The housing on top of a small video aircraft carries a 14 mm camera with M2 side holes, a 16 × 12 mm transmitter and a 10 × 10 mm receiver, both on 0.8 mm boards. The datum is the centre of the frame's top, X forward and Z up. Four M2 screws from below, 18.4 mm fore, aft, left and right, draw brass inserts (3 mm outside, 2 mm long) onto 2.8 mm sleeves ending at Z 6; grommets press up at Z 5.6, and a circuit board's top lies at Z 5. On it a USB socket, 7.5 mm wide and 5 mm deep, rises to Z 7.45; its mouth, centred at (−6.2, −14.8), faces back and right at 45°. The 12 mm lens, its glass ending 9.9 mm ahead of the side holes, looks up 35° with 4° of adjustment each way. A 2.4 mm antenna stem leaves the tail and an aerial the left flank. Their leads end in U.FL plugs, about 2.6 mm wide and 2 mm high. Guard rings, 65 mm across, sit at (±35.7, ±35.7) from Z 12. The transmitter sheds 0.7 W. Beginners crash it; 300 are needed yearly.

A hood at 35°, slanted cable slots and clips inside would need several slides in a mould. At 300 a year I sinter the pod in PA12, which needs no supports and is stiff enough to hold inserts.

The pod is about 42 mm long and, above its feet, 23 mm wide, with 1.1 mm flanks, and passes between the guard rings. Two side feet reach the outer screws; solid nose and tail take the others. It stands on four 5 mm pads, with its rim 0.9 mm higher to clear the board's parts.

Solid cheeks meet the camera's sides, so its two screws clamp it by friction. The hood's 13.3 mm bore leaves 0.65 mm round the lens, which touches after about 4° each way.

Two pairs of sprung fingers hang from the roof and hold the modules by their edges. Air enters under the rim and leaves through four slots in the left flank.

The antenna and the aerial go in from outside, plug first. Their plugs measure 3.3 mm across the corners, 0.7 mm too much for a 2.6 mm round bore that would suit the stem. Each therefore has a square-cornered slot of 3 × 2.6 mm, its long side level in the tail and upright in the flank, and glue fills the gaps round the stem and the aerial's ferrule. The aerial's boss is a block 4.2 mm wide and 4.6 mm high, which leaves 0.8 mm all round its slot.

CAD program (build123d, mm):

```python
"""Pod."""

from math import cos, hypot, radians, sin, sqrt
from build123d import *

LOW = (Align.CENTER, Align.CENTER, Align.MIN)
PLATE = 2
STACK = 26                      # whoop board pattern, four M2
LUG_R = STACK / sqrt(2)         # the same screws, counted along and across the craft
M2_CLEAR = 2.2
SPACER_H = 2
GROMMET_LOW = 2
GROMMET_HIGH = 0.6
BOARD_T = 1
BOARD_Z = SPACER_H + GROMMET_LOW
BOARD_TOP = BOARD_Z + BOARD_T
USB, USB_X, USB_Y = (5, 7.5, 2.45), -14.8, -6.1     # USB Micro-B socket on top of the board, placed in axes turned 45 degrees to the left; a plug of the full 10.6 x 8.5 clears the frame by 2
USB_ROOM = 0.4
PILOT_H = 0.4                   # the sleeves stand so far in the pod's pads
PAD_Z = BOARD_TOP + GROMMET_HIGH
POD_Z = PAD_Z + PILOT_H
POD_WALL = 1.1
POD_RELIEF, POD_PAD_D = 0.5, 5
TILT = 35
FAN_X = 30.3
HOOD_AT, HOOD_D, HOOD_BORE, HOOD_DEPTH, HOOD_LIP = 23.6, 15, 13.3, 5, 3
POD_ROWS = [                    # fan angle, nose and tail from the fan's line, five half widths from nose to tail
    (0, 9, 50.6, 4.2, 9.9, 11.3, 10.9, 8),
    (7, 9.1, 50.2, 4.1, 9.4, 11.6, 10.7, 6.4),
    (15, 9.4, 46.3, 3.9, 8.7, 11.3, 10.3, 6.3),
    (24, 10, 42.4, 3.6, 7.8, 10.4, 9.7, 6.1),
    (33, 10.9, 37.9, 3.3, 7, 9.4, 8.9, 5.7),
    (41, 12.3, 33.8, 3.2, 6.4, 8.4, 7.8, 4.8),
    (48.5, 14.4, 31.3, 3.3, 6.2, 7.6, 6.7, 3.9),
    (90 - TILT, HOOD_AT - HOOD_D / 2, HOOD_AT + HOOD_D / 2, *(HOOD_D / 2 * sin(radians(30 * k)) for k in range(1, 6))),
]
RIM_AHEAD = 10                  # from the camera's pivot to the hood's rim
PIVOT = (FAN_X - HOOD_AT * sin(radians(TILT)) - RIM_AHEAD * cos(radians(TILT)), 0,
         POD_Z + HOOD_AT * cos(radians(TILT)) - RIM_AHEAD * sin(radians(TILT)))
CHEEK_D, COUNTERBORE_D, COUNTERBORE_Y = 7, 4, 8
FOOT_T, FOOT_BLEND, RECESS_D, RECESS_DEPTH, RIM_R = 3, 1.5, 3.4, 0.4, 0.3
FOOT_PLAN = [(9, 7, 0), (4.6, 12, 5), (0.9, 23.2, 2.2), (-10.8, 7, 0)]      # X, Y, radius
NOSE_BOSS, TAIL_BOSS = (15.4, 11.4), (-15.4, 20)    # from this X outward, up to this height
INSERT_D, INSERT_L = 3, 2
STACK_SCREW, TAIL_SCREW, HOLE_SPARE = 12, 10, 0.5   # the tail's screw ends under the antenna's stem
VENTS, VENT_W = [(7.5, 11.5, 5), (2.1, 19, 5), (-6, 15, 10), (-13.5, 11, 5)], 2.2       # in the left flank: X, height, length
CAMERA_W = 14
ANTENNA_AT, DROOP = (-25.5, 0, 7.8), 12
STEM_R, STEM_RISE, STEM_L = 8, 33, 8.5              # it sweeps up into the pod, over the tail screw
STEM_HOLE = (3, 2.6)                                # a slot that passes a U.FL plug, 3.3 across its corners, and takes the stem or the aerial's ferrule
AERIAL_AT, AERIAL_DROOP = (2.1, 10.7, 13.2), 10     # the receiver's aerial leaves the left flank, between the rings
FERRULE_L = 4
AERIAL_BOSS = (4.2, 4.6, 3.2)   # width, height, depth
VTX, VTX_X = (16, 12, 2.6), -2.6                    # width, height, thickness; both modules stand upright, 5 apart
RECEIVER, RECEIVER_X = (10, 10, 2.6), -10.2
MODULE_Z = 7.6
MODULE_PCB = 0.8
CLIP_WALL, CLIP_LIP, CLIP_LIP_H, CLIP_PLAY, BARB = 1, 0.7, 2, 0.15, 0.45    # the pod's fingers, which hold them by their edges


def rounded_outline(corners):
    """A face from corners (x, y, radius)."""
    with BuildSketch(mode=Mode.PRIVATE) as outline:
        Polygon(*[c[:2] for c in corners], align=None)
        for r in sorted({c[2] for c in corners} - {0}):
            fillet([v for v in outline.vertices() if any(c[2] == r and hypot(v.X - c[0], v.Y - c[1]) < 1e-4 for c in corners)], r)
    return outline.sketch


def both_sides(corners):
    return corners + [(x, -y, r) for x, y, r in reversed(corners)]


QUARTERS = (0, 90, 180, 270)


def faired(rows, steps=3):
    """Further rows on smooth curves through the given ones, so that the loft doesn't bulge between them."""
    near = [(rows[max(k - 1, 0)], rows[min(k + 1, len(rows) - 1)]) for k in range(len(rows))]
    slopes = [[(v - u) / (b[0] - a[0]) for u, v in zip(a, b)] for a, b in near]
    return [[(1 - t) ** 2 * ((1 + 2 * t) * u + t * (b[0] - a[0]) * p) + t * t * ((3 - 2 * t) * v + (t - 1) * (b[0] - a[0]) * q)
             for u, v, p, q in zip(a, b, slopes[k], slopes[k + 1])]
            for k, (a, b) in enumerate(zip(rows, rows[1:])) for t in (i / steps for i in range(steps))] + [rows[-1]]


def pod_section(angle, nose, tail, *widths, wall=0):
    """An egg-shaped section in the plane that stands at this angle to the underside."""
    a = radians(angle)
    nose, tail = nose + wall * 1.2, tail - wall * 1.1
    widths = [w * (1 - wall / max(widths)) for w in widths]
    across = [0, *widths, 0, *[-w for w in reversed(widths)], 0]
    along = [nose + (tail - nose) * (1 - cos(radians(30 * k))) / 2 for k in range(13)]
    points = [Vector(FAN_X - r * cos(a), y, POD_Z + r * sin(a)) for r, y in zip(along, across)]
    ways = [(points[k % 12 + 1] - points[k - 1 if k else 11]) * 0.525 for k in range(13)]
    quarters = [Edge.make_spline(points[k:k + 4], [ways[k], ways[k + 3]], parameters=[0, 1, 2, 3], scale=False) for k in (0, 3, 6, 9)]
    return Face(Wire(quarters))


CAMERA_PLANE = Plane(PIVOT, x_dir=(0, 1, 0), z_dir=(cos(radians(TILT)), 0, sin(radians(TILT))))
STEM_AT = (ANTENNA_AT[0] + STEM_R * (sin(radians(STEM_RISE)) - sin(radians(DROOP))), 0,
           ANTENNA_AT[2] + STEM_R * (cos(radians(DROOP)) - cos(radians(STEM_RISE))))
STEM_PLANE = Plane(STEM_AT, x_dir=(0, 1, 0), z_dir=(cos(radians(STEM_RISE)), 0, sin(radians(STEM_RISE))))
AERIAL_PLANE = Plane(AERIAL_AT, x_dir=(1, 0, 0), z_dir=(0, cos(radians(AERIAL_DROOP)), -sin(radians(AERIAL_DROOP))))
FLANKS = [Plane((PIVOT[0], 0, PIVOT[2]), x_dir=(1, 0, 0), z_dir=(0, side, 0)) for side in (1, -1)]
VTX_PLANE, RECEIVER_PLANE = [Plane.YZ.offset(x).shift_origin((x, 0, MODULE_Z)) for x in (VTX_X, RECEIVER_X)]
HEADING = -45                   # of the nose, in the USB socket's axes


def module_clips(width, height, reach):
    """Two fingers that hang from the roof. Each has a groove at its root and its tip for the module's edge, and a barb that springs in under it."""
    edge, tip, groove = width / 2 + CLIP_PLAY, POD_Z + POD_RELIEF - MODULE_Z, MODULE_PCB + 2 * CLIP_PLAY
    lip, catch = width / 2 - CLIP_LIP, width / 2 - BARB
    with BuildPart(mode=Mode.PRIVATE) as clips:
        with BuildSketch(Plane.XY.offset(MODULE_PCB / 2)):
            Polygon((edge, tip), (edge + CLIP_WALL, tip), (edge + CLIP_WALL, reach), (lip, reach), (lip, height - CLIP_LIP_H), (edge, height - CLIP_LIP_H - 1),
                    (edge, CLIP_LIP_H), (lip, CLIP_LIP_H - 0.5), (lip, 0), align=None)
        extrude(amount=groove / 2 + CLIP_WALL, both=True)
        with BuildSketch(Plane.XY.offset(MODULE_PCB / 2)):
            Polygon((0, tip), (edge, tip), (catch, -0.2), (catch, 0), (edge, 0), (edge, height + CLIP_PLAY), (0, height + CLIP_PLAY), align=None)
        extrude(amount=groove / 2, both=True, mode=Mode.SUBTRACT)
        mirror(about=Plane.YZ)
    return clips.part


reach = 30
with BuildPart() as room:
    loft([pod_section(*row, wall=POD_WALL) for row in faired(POD_ROWS)])
    with BuildSketch(Plane.XZ):     # solid nose and tail, for their screws and the antenna's stem
        with Locations(NOSE_BOSS):
            Rectangle(reach, reach, align=(Align.MIN, Align.MAX))
        with Locations(TAIL_BOSS):
            Rectangle(reach, reach, align=(Align.MAX, Align.MAX))
    extrude(amount=reach, both=True, mode=Mode.SUBTRACT)
    with Locations(*[flank.offset(CAMERA_W / 2) for flank in FLANKS]):      # cheeks that grip the camera
        Cylinder(CHEEK_D / 2, reach, align=LOW, mode=Mode.SUBTRACT)
    with Locations(AERIAL_PLANE.offset(-AERIAL_BOSS[2])):
        Box(*AERIAL_BOSS[:2], reach, align=LOW, mode=Mode.SUBTRACT)
    for plane, (width, height, _) in ((VTX_PLANE, VTX), (RECEIVER_PLANE, RECEIVER)):
        with Locations(plane):
            add(module_clips(width, height, reach), mode=Mode.SUBTRACT)
    split(bisect_by=CAMERA_PLANE.offset(RIM_AHEAD - HOOD_LIP), keep=Keep.BOTTOM)
with BuildPart() as shell:
    loft([pod_section(*row) for row in faired(POD_ROWS)])
    fillet(shell.faces().filter_by(GeomType.PLANE).sort_by(Axis.Z)[-1].edges(), RIM_R)
with BuildPart() as wings:          # two flat wings, blended into the flanks
    add(shell.part)
    with Locations((0, 0, POD_Z)):
        Box(2 * reach, 2 * reach, FOOT_T, align=LOW)
    fillet([e for e in wings.edges().filter_by(GeomType.BSPLINE) if all(abs((e @ t).Z - POD_Z - FOOT_T) < 1e-3 for t in (0, 0.5, 1))], FOOT_BLEND)
    extrude(Plane.XY.offset(POD_Z) * rounded_outline(both_sides(FOOT_PLAN)), amount=FOOT_T + 2 * FOOT_BLEND, dir=(0, 0, 1), mode=Mode.INTERSECT)
with BuildPart() as pod:
    add(shell.part)
    add(wings.part)
    add(room.part, mode=Mode.SUBTRACT)
    with Locations(CAMERA_PLANE.offset(RIM_AHEAD - HOOD_DEPTH)):
        Cylinder(HOOD_BORE / 2, reach, align=LOW, mode=Mode.SUBTRACT)
    with Locations(*FLANKS):
        Cylinder(M2_CLEAR / 2, reach, align=LOW, mode=Mode.SUBTRACT)
    with Locations(*[flank.offset(COUNTERBORE_Y) for flank in FLANKS]):
        Cylinder(COUNTERBORE_D / 2, reach, align=LOW, mode=Mode.SUBTRACT)
    with BuildSketch(Plane.XZ):                     # air comes in under the rim and leaves past both faces of the transmitter
        for x, z, length in VENTS:
            with Locations((x, z)):
                SlotOverall(length, VENT_W, rotation=90)
    extrude(amount=-reach, mode=Mode.SUBTRACT)
    Box(2 * reach, 2 * reach, POD_Z + POD_RELIEF, align=LOW, mode=Mode.SUBTRACT)     # it stands on four pads, clear of the board's parts
    with Locations((0, 0, PAD_Z)):
        with PolarLocations(LUG_R, 4):
            Cylinder(POD_PAD_D / 2, PILOT_H + FOOT_T, align=LOW)
    with Locations(Rot(0, 0, -HEADING) * Pos(USB_X + USB[0] + USB_ROOM, USB_Y, BOARD_TOP)):
        Box(2 * USB[0], USB[1] + 2 * USB_ROOM, USB[2] + USB_ROOM, align=(Align.MAX, Align.CENTER, Align.MIN), mode=Mode.SUBTRACT)
    for plane, hole, start, length in ((STEM_PLANE, STEM_HOLE, 0, STEM_L + 1.5), (AERIAL_PLANE, STEM_HOLE[::-1], -FERRULE_L, 2 * FERRULE_L)):
        with Locations(plane.offset(start)):        # long side level in the tail, upright in the flank
            Box(*hole, length, align=LOW, mode=Mode.SUBTRACT)
    for a, length in zip(QUARTERS, (STACK_SCREW, STACK_SCREW, TAIL_SCREW, STACK_SCREW)):
        with Locations(Rot(0, 0, a) * Pos(LUG_R, 0)):
            Cylinder(M2_CLEAR / 2, length - PLATE + HOLE_SPARE, align=LOW, mode=Mode.SUBTRACT)
            Cylinder(INSERT_D / 2, POD_Z + INSERT_L, align=LOW, mode=Mode.SUBTRACT)
    with Locations((0, 0, PAD_Z)):
        with PolarLocations(LUG_R, 4):
            Cone(INSERT_D / 2 + 0.3, INSERT_D / 2, 0.3, align=LOW, mode=Mode.SUBTRACT)
    with Locations(*[(0, side * LUG_R, POD_Z + FOOT_T - RECESS_DEPTH) for side in (1, -1)]):
        Cylinder(RECESS_D / 2, FOOT_T, align=LOW, mode=Mode.SUBTRACT)

result = pod.part
```
